Each of a pool cleaner's two water jets has an ASA nozzle with a 16 mm ball and a 12 mm snout, which the owner tilts up to 10 degrees any way and which must then keep its aim. The ball's centre lies in the front face of a socket body 20.4 mm across, with holes for 3.5 mm screws 14 mm to either side, and an O-ring behind the ball seals at about 13.2 mm diameter against 1.6 bar. What is wanted is the piece that keeps the ball in, under some 22 N of water thrust; 40,000 a year, always wet.

Half the ball stands proud of the socket, so the retainer is a ring with a spherical seat of 16.2 mm. Its front bore is 14.4 mm: too small for the ball to pass, but wide enough for the snout. At 10 degrees and 4 mm from the ball's centre, the snout reaches 6.2 + 0.7 = 6.9 mm from the axis, inside the bore's 7.2.

The ball is 0.2 mm smaller than its seat, so the thrust presses it against the rim of the bore, not on the seat's whole band of about 43 mm² seen from the front. Even a strip there only 0.2 mm wide seen from the front, 9 mm² in all, takes 22 N at 2.4 MPa, which is little for acetal. Acetal slides smoothly on ASA, and the O-ring's push supplies the friction that keeps the aim.

The ring is 4 mm thick, and two ears of 2.4 mm take the screws. At 11 N each, 3.8 mm from the ring, they see 42 / (9 x 2.4² / 6) = 4.9 MPa. A simple injection mould forms the seat from behind.

The model, in CadQuery:

```python
"""Jet retainer."""

import math
import cadquery as cq

DRAFT = 1.0
PLAY = 0.2
CLEAR_D = 3.9
SCREW_FLOOR = 2.4  # thickness of the ears, under the screws' heads
BALL_D = 16
JET_BODY_D = 20.4
JET_EAR_W = 9
RETAINER_T = 4
RETAINER_BORE = 14.4
RETAINER_SCREW_X = 14


def tan(degrees):
    return math.tan(math.radians(degrees))


def pin(d, length, draft):
    """A round boss up from the XY plane: d across at its foot, and narrower toward its end by its draft."""
    return cq.Workplane(obj=cq.Solid.makeCone(d / 2, d / 2 - length * tan(draft), length))


retainer = (
    cq.Workplane("XY")
    .slot2D(2 * RETAINER_SCREW_X + JET_EAR_W, JET_EAR_W)
    .pushPoints([(-RETAINER_SCREW_X, 0), (RETAINER_SCREW_X, 0)])
    .circle(CLEAR_D / 2)
    .extrude(SCREW_FLOOR)
    .union(pin(JET_BODY_D, RETAINER_T, DRAFT))
    .cut(cq.Workplane("XY").sphere((BALL_D + PLAY) / 2))
    .faces(">Z")
    .workplane(origin=(0, 0, 0))
    .hole(RETAINER_BORE)
)

result = retainer
```
